One spar tube runs through the whole centre section of an aircraft's wing, and the outer panels plug into its ends.

- The centre section is 1,120 mm wide. The tube is bonded into plywood ribs, the innermost 110 mm from the middle.
- Its axis lies 24.5 mm above the wing's flat underside. At the ends the upper skin's inside is about 46 mm above that underside.
- Each panel has a joiner of 30 mm outside diameter that slides 275 mm into the tube by hand.
- An M4 screw from below locks each joiner, 305 mm from the middle.
- At 4 g the bending moment is 242 N·m at the innermost rib and 174 N·m at the screws, with the underside in tension.
- Two are needed a year.

Bending at the innermost rib settles the section. A tube of 33 × 1.3 mm has a section modulus of 987 mm³, so 242 N·m gives 245 MPa. That is at or close to the yield of 6061-T6, while 7075-T6 has about 500 MPa, so I use that.

The bore is 30.4 mm. The joiner has 0.4 mm of play, enough to slide by hand and small over 275 mm of engagement. The outside leaves about 5 mm under the upper skin at the ends.

The tube is sawn to 1,120 mm, and two 4.5 mm holes are drilled through the lower wall only. They lie on the tension side because the screws come from below. The net section there sees about 204 MPa, but the edges of the holes reach yield at full load. I accept this and make them inspection points.

The model, in CadQuery:

```python
"""Carry-through tube. y runs to the right from its left end, not from the wing's middle; its axis is z = 0, and z is up."""

import cadquery as cq

SIDES = (-1, 1)  # left, right
CLEAR = {3: 3.4, 4: 4.5, 5: 5.5, 6: 6.6}  # clearance holes
JOINT_Y = 560
CARRY_TUBE = (33, 1.3)
JOINER_IN = 275
LOCK_Y = JOINT_Y - JOINER_IN + 20


def make_tube(section, length):
    """Along y, from y = 0."""
    return (
        cq.Workplane("XZ")
        .circle(section[0] / 2)
        .circle(section[0] / 2 - section[1])
        .extrude(-length)
    )


lock_holes = (
    cq.Workplane("XY")
    .pushPoints([(0, JOINT_Y + side * LOCK_Y) for side in SIDES])
    .circle(CLEAR[4] / 2)
    .extrude(-CARRY_TUBE[0])
)

tube = make_tube(CARRY_TUBE, 2 * JOINT_Y).cut(lock_holes)

result = tube
```
